Clean air leaves a dust bin's outlet for a fixed fan duct, and the joint has to close by itself each time the bin is pushed home. Measured up from the floor of the duct's opening, which is 34 mm wide and 6.5 mm high, the duct's end is a rim 1.5 mm wide, and the shell's underside lies at 10 mm. The bin's front face stops 2 mm from the duct's end. The joint sees the fan's full suction, about 2 kPa, and neither side moves in use. 100,000 a year.

Any leak here lets the fan draw room air past the bin, so the ring must touch all round even if the bin sits slightly askew. Foam 3 mm thick in a 2 mm gap is squeezed by a third. That takes up the tolerances of two mouldings and still lets the bin latch with little force.

The opening matches the duct, 34 x 6.5 mm, so no edge stands in the air stream. The foam's rim is 3.1 mm wide, about twice the plastic rim it is stuck to. A strip only 1.5 mm wide would be flimsy to cut and place, and would roll over when the bin meets it. The upper edge ends at 9.6 mm, 0.4 mm below the shell.

The part is flat, so it is die-cut from adhesive-backed sheet.

CAD program (build123d, mm):

```python
"""Fan gasket, drawn flat: x runs across from the duct's middle, y runs up with the floor of the duct's opening at 60.5, and z is the foam's thickness."""

import math
from build123d import *

DRAFT = 0.6
FAN_Z = (48.5, 59, 60.5, 67)
FAN_DUCT_W = 34


def outline(*points, r=0):
    with BuildSketch() as sketch:
        Polygon(*points, align=None)
        if r:
            fillet(sketch.vertices(), r)
    return sketch.sketch


def rect(x0, x1, y0, y1, r=0):
    return outline((x0, y0), (x1, y0), (x1, y1), (x0, y1), r=r)


def prism(sketch, z0, z1, draft=None, on=Plane.XY):
    """The sketch at z0, drawn out to z1, narrowing by the draft; faces up to 3 high need none."""
    draft = (DRAFT if abs(z1 - z0) > 3 else 0) if draft is None else draft
    way, solids = on.z_dir * math.copysign(1, z1 - z0), []
    for face in sketch.faces():
        solid = Solid.extrude(on.offset(z0) * face, way * abs(z1 - z0))
        sides = [f for f in solid.faces() if abs(f.normal_at().dot(way)) < 0.5]
        solids.append(solid.draft(sides, Plane(on.offset(z0).origin, z_dir=way), draft) if draft else solid)
    return Part(solids) if len(solids) > 1 else solids[0]


def pad(sketch, z0, z1, draft=None, on=Plane.XY):
    add(prism(sketch, z0, z1, draft, on))


def fan_gasket_shape():
    return rect(-FAN_DUCT_W / 2 - 3.1, FAN_DUCT_W / 2 + 3.1, FAN_Z[2] - 3.1, FAN_Z[3] + 3.1, 2) - rect(-FAN_DUCT_W / 2, FAN_DUCT_W / 2, FAN_Z[2], FAN_Z[3], 0.6)


shape = fan_gasket_shape()
thickness = 3

with BuildPart() as piece:
    pad(shape, 0, thickness, 0)

result = piece.part
```
